Behind the lifting lid, the hood continues as a fixed cover over the drives. Datum: centre line, bench level, lid's rear face; y rearward.

- Lid at y 0: half width 168 mm at z 331, 163 mm at the roof. The roof is a dome of 3,900 mm radius, z 416 here and 420.5 at y 189. A channel 135 mm wide and 7 mm deep runs down its middle and should run on. Foam 4 mm thick and 3.5 mm wide, glued to the cover's front edge from 1.5 mm inside the outline, seals the seam to the lid.
- Body below: its shoulder rises from z 331 to 335 at y 189, half width 166 mm there. Foam 1.5 mm thick and 3.5 mm wide seals this joint.
- Two bosses for 3.5 mm tapping screws face rearward at (±110, 185, 341).
- Inside, a frame follows the lid's outline, 5 mm within it, as far as y 21. A motor sweeps ±66 mm, up to z 375 and back to y 179.

Light must stay out. Cleaned with ethanol; 200 a year.

To the eye this must be one hood with the lid, so it takes over the lid's outline, dome and channel and closes them with a rear wall at y 189. Such double-curved faces can't be folded from sheet, and an injection mould is hard to pay for at 200 a year. It is cast in polyurethane, face down, so that air rises to the lower edge and not into the visible roof, and painted: silver outside, black inside.

The wall is 4 mm. That gives the 3.5 mm foam a full land on the lower edge, and puts the rear wall's inner face on the bosses at y 185, 6 mm clear of the motor. The lower edge stands 1 mm above the shoulder, which squeezes the foam by a third.

The front edge starts 3 mm behind the lid, so the two don't rub. The 4 mm foam in this gap is squeezed by a quarter and keeps light out; 2.5 mm of its width lies on the edge, and the last 1 mm reaches in to the frame. Two 4 mm holes in the rear wall take the screws; slides in the mould form them. The roof's rim and the rear corners are rounded 2 mm; the channel's edges stay sharp, as on the lid.

The model, in FreeCAD:

```python
"""Rear cover. Here y counts from 53 mm in front of the lid's rear face."""

import FreeCAD as App
import Part
from FreeCAD import Vector
from math import radians, tan

FRONT = Vector(0, -1, 0)
FAR = 500


def pair(*points):
    """The points, and their mirror images on the left."""
    return [(side * x, *rest) for side in (1, -1) for x, *rest in points]


WALL, EDGE, SEAM, SEAM_GAP, REAR = 4, 2, 53, 3, 242
UPPER = ((200, 154, -174, 9, 177, 176, REAR), (425, 149.5, -157, 10, 162, 159, REAR))
BLUE_X = 65
ROOF_R = 3900
ROOF_TOP = 420.5
CHANNEL = 7
SLOPE = 21.5
FASCIA_EDGE = (-250, 212)
SHOULDER = 335
REAR_SCREWS = pair((110, REAR, 341))
COVER_GAP = 1


def slope_z(y):
    """Height of the sloping plane under the lid; at the seam the shoulder starts from it."""
    return FASCIA_EDGE[1] + (y - FASCIA_EDGE[0]) * tan(radians(SLOPE))


def side_view(*points):
    """A prism across the product, through (y, z) points."""
    corners = [Vector(-FAR, y, z) for y, z in points]
    return Part.Face(Part.makePolygon(corners + corners[:1])).extrude(Vector(2 * FAR, 0, 0))


def outline(row, inset=0):
    """The barrel-shaped plan of a cover."""
    z, x0, y0, bow, x1, x2, y2 = row
    x0, y0, x1, x2, y2 = x0 - inset, y0 + inset, x1 - inset, x2 - inset, y2 - inset
    front_left, front_right = Vector(-x0, y0, z), Vector(x0, y0, z)
    rear_left, rear_right = Vector(-x2, y2, z), Vector(x2, y2, z)
    return Part.Wire([
        Part.Arc(front_left, Vector(0, y0 - bow, z), front_right).toShape(),
        Part.Arc(front_right, Vector(x1, SEAM, z), rear_right).toShape(),
        Part.LineSegment(rear_right, rear_left).toShape(),
        Part.Arc(rear_left, Vector(-x1, SEAM, z), front_left).toShape(),
    ])


def hull(rows, inset=0):
    return Part.makeLoft([outline(row, inset) for row in rows], True, True)


def roof(inset=0):
    # poles to the sides and seam underneath, clear of the cover
    ball = Part.makeSphere(ROOF_R - inset)
    ball.Placement = App.Placement(Vector(0, REAR, ROOF_TOP - ROOF_R), App.Rotation(Vector(0, 1, 0), 90))
    return ball


def hood(inset=0):
    """The body of lid and rear cover, with the channel down its middle."""
    body = hull(UPPER, inset).common(roof(inset))
    if not inset:
        body = body.makeFillet(EDGE, body.Edges)
    half_width = BLUE_X + 2.5 + inset
    channel = Part.makeBox(2 * half_width, FAR, FAR - 300, Vector(-half_width, 0, 300))
    return body.cut(channel.cut(roof(CHANNEL + inset)))


COVER_EDGE = (SEAM + SEAM_GAP, slope_z(SEAM) + COVER_GAP), (REAR + 10, SHOULDER + COVER_GAP)

cover = hood().common(side_view(*COVER_EDGE, (REAR + 10, FAR), (SEAM + SEAM_GAP, FAR)))
cover = cover.cut(hood(WALL))
for x, y, z in REAR_SCREWS:
    cover = cover.cut(Part.makeCylinder(4 / 2, WALL + 2, Vector(x, y + 1, z), FRONT))

result = cover
Part.show(result)
```
